A small linear stage is bolted to this piece, which in turn sits on two upright ribs. Measure from the centre of the face toward the stage, x along the travel.

- Stage underside: 80 x 80 mm. Its M4 screws, on a 70 mm square, reach 6 mm past the face. Its 3 mm dowel holes, 4.5 mm deep, lie at (-12.5, -20) and (12.5, 20).
- Ribs: 9.5 mm thick, middles at y ±35.25, along the full length. M4 threads at x -21 and 24, 9.5 mm deep; 3 mm dowel holes at x -10 and 12, 4.5 mm deep.
- Nothing but dowels may stand above the stage face, and the stage's screws must not touch the ribs.
- Load: 5 kg carried upright, and a 200 N push square to the face.
- The stage must return to the same place after removal.
- 300 a year, used indoors.

Everything here is a flat face with holes, so it is milled from 6061-T6 plate: the top and outline first, then turned over and faced to thickness. It is anodised.

The thickness of 6.5 mm follows from the screws. The stage's M4 screws reach 6 mm in, so they hold in full-depth threads and stop 0.5 mm short of the ribs. The rib screws' heads sink into counterbores 4.4 mm deep, below the stage face, with 2.1 mm of metal under them.

Six 3 mm dowels locate the joints: two toward the stage and two toward each rib. Their holes are reamed 0.02 mm under size, so the dowels stay in this piece and slip into the neighbours. The stage then comes off and goes back without being aligned again.

The part in build123d (millimetres):

```python
"""Bracket plate."""

from math import radians, tan
from typing import NamedTuple
from build123d import *

EDGE_BREAK = 0.3
LEAD_IN = 0.3
DRILL_POINT = 140
COARSE_PITCH = {2.5: 0.45, 3: 0.5, 4: 0.7}


class Drilling(NamedTuple):
    """A hole: d holds to depth, its drill goes on to drilled. seat is a counterbore's (diameter, depth), point the drill's angle."""

    kind: str
    d: float
    depth: float
    drill: float
    drilled: float
    through: bool = False
    pitch: float = 0
    seat: tuple = ()
    lead_in: float = LEAD_IN
    point: float = DRILL_POINT


def plain(d, depth, seat=(), lead_in=LEAD_IN):
    return Drilling("drill", d, depth, d, depth, True, seat=seat, lead_in=lead_in)


def tapped(d, depth, through=False, pitch=None, lead_in=0.2):
    pitch = pitch or COARSE_PITCH[d]
    return Drilling("tap", d, depth, round(d - pitch, 2), depth if through else depth + 2 * pitch, through, pitch, lead_in=lead_in)


def reamed(d, depth, through=False):
    return Drilling("ream", d, depth, round(d - 0.2, 1), depth if through else depth + 0.6, through)


SIDE = 80
CORNER_BREAK = 0.5
BOLT_SQUARE = 70
CORNERS = [(i * BOLT_SQUARE / 2, k * BOLT_SQUARE / 2) for i, k in ((-1, -1), (1, -1), (1, 1), (-1, 1))]
BASE_DOWELS = [(k * 12.5, k * 20) for k in (-1, 1)]
DOWEL_D = 3
PRESS_FIT = 0.02
BRACKET_PLATE = 6.5
RIB_THICKNESS = 9.5
RIB_Y = (SIDE - RIB_THICKNESS) / 2
RIB_SCREW_XS, RIB_DOWEL_XS = (-21, 24), (-10, 12)  # from the plate's centre
RIB_SCREWS = [(x, k * RIB_Y) for k in (-1, 1) for x in RIB_SCREW_XS]
RIB_DOWELS = [(x, k * RIB_Y) for k in (-1, 1) for x in RIB_DOWEL_XS]
RIB_SCREW_HOLE = plain(4.5, BRACKET_PLATE, seat=(7.5, 4.4), lead_in=0)
PLATE_THREAD = tapped(4, BRACKET_PLATE, True)
PLATE_DOWEL_HOLE = reamed(DOWEL_D - PRESS_FIT, BRACKET_PLATE, True)


def cone(d, angle=DRILL_POINT):
    """The length of a drill's point."""
    return d / 2 / tan(radians(angle / 2))


def turned(outline):
    """A solid about Z from its (radius, z) outline."""
    with BuildPart() as solid:
        with BuildSketch(Plane.XZ):
            Polygon(*outline, align=None)
        revolve(axis=Axis.Z)
    return solid.part


def cavity(hole):
    """What a hole takes away: its mouth is at z = 0, and it runs down."""
    r, mouth = hole.d / 2, hole.seat[0] / 2 if hole.seat else hole.d / 2
    outline = [(0, 0), (mouth + hole.lead_in, 0)]
    if hole.lead_in:
        outline += [(mouth, -hole.lead_in)]
    if hole.seat:
        outline += [(mouth, -hole.seat[1]), (r, -hole.seat[1])]
    outline += [(r, -hole.depth)]
    if hole.through:
        return turned(outline + [(0, -hole.depth)])
    return turned(outline + [(hole.drill / 2, -hole.depth), (hole.drill / 2, -hole.drilled), (0, -hole.drilled - cone(hole.drill, hole.point))])


def holes(hole, mouths, outward=(0, 0, 1)):
    """A pattern of holes whose mouths lie at these points, on faces that look outward."""
    one = cavity(hole)
    return [Plane(mouth, z_dir=outward).location * one for mouth in mouths]


def at_z(z, places):
    return [(x, y, z) for x, y in places]


def outline(corners):
    """A face from its corners (u, v) or (u, v, radius)."""
    with BuildSketch() as sketch:
        Polygon(*[corner[:2] for corner in corners], align=None)
        for u, v, radius in (corner for corner in corners if len(corner) == 3):
            fillet(sketch.vertices().sort_by_distance((u, v, 0))[0], radius)
    return sketch.sketch


def square(side=SIDE, corner=CORNER_BREAK):
    """The corners of the stage's square, with their breaks."""
    h, c = side / 2, side / 2 - corner
    return [(-c, -h), (c, -h), (h, -c), (h, c), (c, h), (-c, h), (-h, c), (-h, -c)]


with BuildPart() as plate:
    with BuildSketch():
        add(outline(square()))
    extrude(amount=-BRACKET_PLATE)
    chamfer([edge for face in plate.faces().filter_by(Axis.Z) for edge in face.edges()], EDGE_BREAK)
    add(holes(PLATE_THREAD, at_z(0, CORNERS)), mode=Mode.SUBTRACT)
    add(holes(RIB_SCREW_HOLE, at_z(0, RIB_SCREWS)), mode=Mode.SUBTRACT)
    add(holes(PLATE_DOWEL_HOLE, at_z(0, BASE_DOWELS + RIB_DOWELS)), mode=Mode.SUBTRACT)
    add(holes(PLATE_DOWEL_HOLE, at_z(-BRACKET_PLATE, RIB_DOWELS), (0, 0, -1)), mode=Mode.SUBTRACT)

result = plate.part
```
